- Closes a battery hatch in the rear connector plate of an industrial robot, so that the cells can be changed without drawing out the plate.
- Hatch: 38 × 62 mm, upright, in a flat steel plate 4 mm thick.
- Fixing: two M4 threads in that plate, on the hatch's vertical centre line, 38 mm above and below its middle.
- Seal: flat rubber, 2 mm thick, squeezed to 1.6 mm between plate and cover.
- Room round the hatch's middle: 54 mm to the next connector at one side, 59 mm to the plate's edge at the other, 67 mm up and down. Toward that edge, two screws with 6 mm washers stand 29 mm out, 37 mm above and below the middle; two more stand 49 mm out on the connector's side.
- Load: only the squeeze of the seal. Opened every few years.
- Surroundings: dust and splashing, IP54.
- Quantity: 300 a year.

A flat lid is enough, because the plate is flat and the rubber does the sealing. I cut it by laser from 4 mm S235, deburr it by tumbling and paint it. It needs no tool and no bend.

The seal sets the thickness, because only two screws hold the lid down. Solid rubber of 60 Shore A takes about 1 MPa to give by a fifth, which makes 12 N per mm of length on the two 6 mm bands beside the hatch. Over the hatch's 62 mm, between screws 76 mm apart, that would bow a lid 50 mm wide and 2 mm thick by 0.7 mm if the rubber kept pressing as hard. It eases as such a lid gives, and the two settle at a bow of about 0.3 mm: of the 0.4 mm of squeeze, only 0.1 mm is left half way along the long sides, which an uneven sheet or the set of the rubber can use up. At 4 mm the lid bows by only 0.08 mm, and 0.32 mm of squeeze is left there.

The outline is 50 × 88 mm with corners of 4 mm, and clears the washers beside it by 1 mm. That leaves a sealing band 6 mm wide along the hatch's long sides and 13 mm at the ends, where the screws pass. The two 4.5 mm holes lie 76 mm apart, to match the threads; 4.75 mm of band remains between each hole and the hatch, so the rubber seals inside the screws. The screws are M4 × 10, which pass 4 mm of steel and 1.6 mm of rubber and still fill the plate's 4 mm of thread; an M4 × 8 would reach only 2.4 mm into it.

The part in CadQuery (millimetres):

```python
"""Cell cover."""

import cadquery as cq

M4_CLEARANCE = 4.5
CELL_COVER = (50, 88)
CELL_COVER_PITCH = 76
CELL_COVER_HOLES = [(0, CELL_COVER_PITCH / 2), (0, -CELL_COVER_PITCH / 2)]
CELL_COVER_T = 4  # keeps the rubber squeezed half way between the two screws

cover = (
    cq.Workplane("XY")
    .rect(*CELL_COVER)
    .extrude(CELL_COVER_T)
    .edges("|Z")
    .fillet(4)
    .faces(">Z")
    .workplane(origin=(0, 0, CELL_COVER_T))
    .pushPoints(CELL_COVER_HOLES)
    .hole(M4_CLEARANCE)
)

result = cover
```
